Design the cover over the power connection on the side of a servo motor. Datum: the middle of a flat seat, 30 (u) by 21.2 (v), h outward, +v towards the motor's rear.

Under the cover:
- a three-pole plug, 11 x 3.6, centred at v 5.1, its back at h 3.5, with 1.5 mm leads 3.5 apart along u; vibration must not let it back out
- an earth tag reaching h 9.7 near u 7, v 3
- the tag's M3 screw on a 6 mm boss at u 7.2, v -1.4, its head 5.6 across and reaching h 4.7
- a pin head 2.1 high at u 1.4, v -4.2

The seat has M2 threads on 24 x 16.4, 3.5 deep. A 1 mm rubber gasket goes between and should be squeezed to 0.75. The 6.2 mm cable leaves towards -v through an M10 x 1 gland whose nut is 13.2 across. The cover must end below h 20. The motor is IP65 and we build 20,000 a year.

Low height and a tight seat are what count here. I mould the box open side down in PA6-GF30, with a slide for the gland's hole and the collar round it; the hole is then tapped.

The gland's middle lies 6.7 mm above the seat, so the 13.2 mm nut stays 0.1 mm above the seat's level. The box is 12.9 mm high, and 13.2 mm at the gland's collar, with a 1.2 mm roof, which leaves 2 mm over the earth tag. A collar thickens the front wall to about 3 mm of thread. The price is a thin place: only 0.95 mm of plastic lies between the thread and the gasket face, so the gland must be tightened gently.

Feet 0.75 mm high at the four corners stand on the seat and stop the squeeze at a quarter, however hard the M2 screws are turned. The corners of the walls are notched to make room for the screw heads.

Two ribs, 0.9 mm thick, come down from the roof between the leads and end 0.3 mm behind the plug, so it can't work loose.

CAD program (CadQuery, mm):

```python
"""Lead box."""

import math
import cadquery as cq

FRAME = 60
DRAFT = 0.5  # of the ribs, to leave the mould
SEAT_X = FRAME / 2
PHASE_PITCH = 3.5
PHASE_SOCKET_X = 26.5
PHASE_PLUG_L = 7
BOX_W, BOX_L, BOX_H, BOX_R, BOX_CORNER_R, BOX_DRAFT = 25, 18, 12.9, 0.9, 1.2, 1
BOX_WALL, BOX_ROOF = 1.5, 1.2
BOX_FLANGE_W, BOX_FLANGE_L, BOX_FLANGE_R, BOX_FLANGE_TOP = 30, 21.2, 3, 2.2
BOX_SCREWS, BOX_HOLE = (24, 16.4), 2.4
BOX_NOTCH, BOX_NOTCH_R = 4.1, 2.8
BOX_GLAND_H, BOX_COLLAR_D = 6.7, 13
BOX_RIB_T, BOX_RIB_L, BOX_RIBS_APART, BOX_RIB_PLAY = 0.9, 2.5, PHASE_PITCH, 0.3  # two ribs between the leads keep the phase plug in
GASKET_GAP = 0.75
FOOT = 5.1
GLAND_THREAD = 10
GLAND_TAP_DEPTH = 6.5
BOX_HOLES = [(i * BOX_SCREWS[0] / 2, j * BOX_SCREWS[1] / 2) for i, j in ((1, 1), (-1, 1), (-1, -1), (1, -1))]
BOX_GLAND = cq.Plane(origin=(0, -BOX_FLANGE_L / 2, BOX_GLAND_H), xDir=(1, 0, 0), normal=(0, -1, 0))


def seat_plate(z, height):
    """A plate with the outline of the flange."""
    return (
        cq.Workplane("XY", origin=(0, 0, z))
        .rect(BOX_FLANGE_W, BOX_FLANGE_L)
        .extrude(height)
        .edges("|Z")
        .fillet(BOX_FLANGE_R)
    )


def box_section(inset, corner_r):
    """The lead box's walls, notched at the corners for the screws."""
    side = 4 * BOX_NOTCH + 2 * inset
    notch = cq.Sketch().rect(side, side).vertices().fillet(BOX_NOTCH_R + inset).reset()
    return (
        cq.Sketch()
        .rect(BOX_W - 2 * inset, BOX_L - 2 * inset)
        .rarray(BOX_W + 2 * BOX_NOTCH, BOX_L + 2 * BOX_NOTCH, 2, 2)
        .face(notch, mode="s")
        .reset()
        .vertices(">X or <X or >Y or <Y")
        .fillet(corner_r)
        .reset()
    )


def drafted_box(z, height, inset, corner_r):
    """The box section drawn up from z with draft: it narrows towards the top."""
    lean = height * math.tan(math.radians(BOX_DRAFT))
    bottom = box_section(inset, corner_r)
    top = box_section(inset + lean, corner_r - lean)
    return (
        cq.Workplane("XY", origin=(0, 0, z))
        .placeSketch(bottom, top.moved(cq.Location(cq.Vector(0, 0, height))))
        .loft(ruled=True)
    )


def box_feet():
    return (
        cq.Workplane("XY")
        .rarray(BOX_FLANGE_W, BOX_FLANGE_L, 2, 2)
        .rect(2 * FOOT, 2 * FOOT)
        .extrude(GASKET_GAP)
        .edges("|Z")
        .fillet(2.2)
        .intersect(seat_plate(0, GASKET_GAP))
    )


def box_room():
    return drafted_box(0, BOX_H - BOX_ROOF, BOX_WALL, 0.6).faces(">Z").edges().fillet(0.35)


def box_collar():
    below = cq.Workplane("XY").box(BOX_FLANGE_W, BOX_FLANGE_W, GASKET_GAP, centered=(True, True, False))
    return (
        cq.Workplane(BOX_GLAND)
        .circle(BOX_COLLAR_D / 2)
        .extrude(-(BOX_FLANGE_L - BOX_L) / 2 - 1)
        .cut(below)
    )


def box_ribs():
    root, tip = BOX_H - BOX_ROOF + 0.1, PHASE_SOCKET_X + PHASE_PLUG_L + BOX_RIB_PLAY - SEAT_X
    return (
        cq.Workplane("XY", origin=(0, BOX_L / 2 - BOX_WALL - BOX_RIB_L / 2, root))
        .rarray(BOX_RIBS_APART, 1, 2, 1)
        .rect(BOX_RIB_T, BOX_RIB_L)
        .extrude(tip - root, taper=DRAFT)
    )


def box_moulding():
    screw_holes = cq.Workplane("XY").pushPoints(BOX_HOLES).circle(BOX_HOLE / 2).extrude(BOX_FLANGE_TOP)
    return (
        drafted_box(GASKET_GAP, BOX_H - GASKET_GAP, 0, BOX_CORNER_R)
        .faces(">Z")
        .edges()
        .fillet(BOX_R)
        .union(seat_plate(GASKET_GAP, BOX_FLANGE_TOP - GASKET_GAP))
        .union(box_feet())
        .union(box_collar())
        .cut(box_room())
        .union(box_ribs())
        .cut(screw_holes)
    )


gland_hole = cq.Workplane(BOX_GLAND).circle(GLAND_THREAD / 2).extrude(-GLAND_TAP_DEPTH)

result = box_moulding().cut(gland_hole)
```
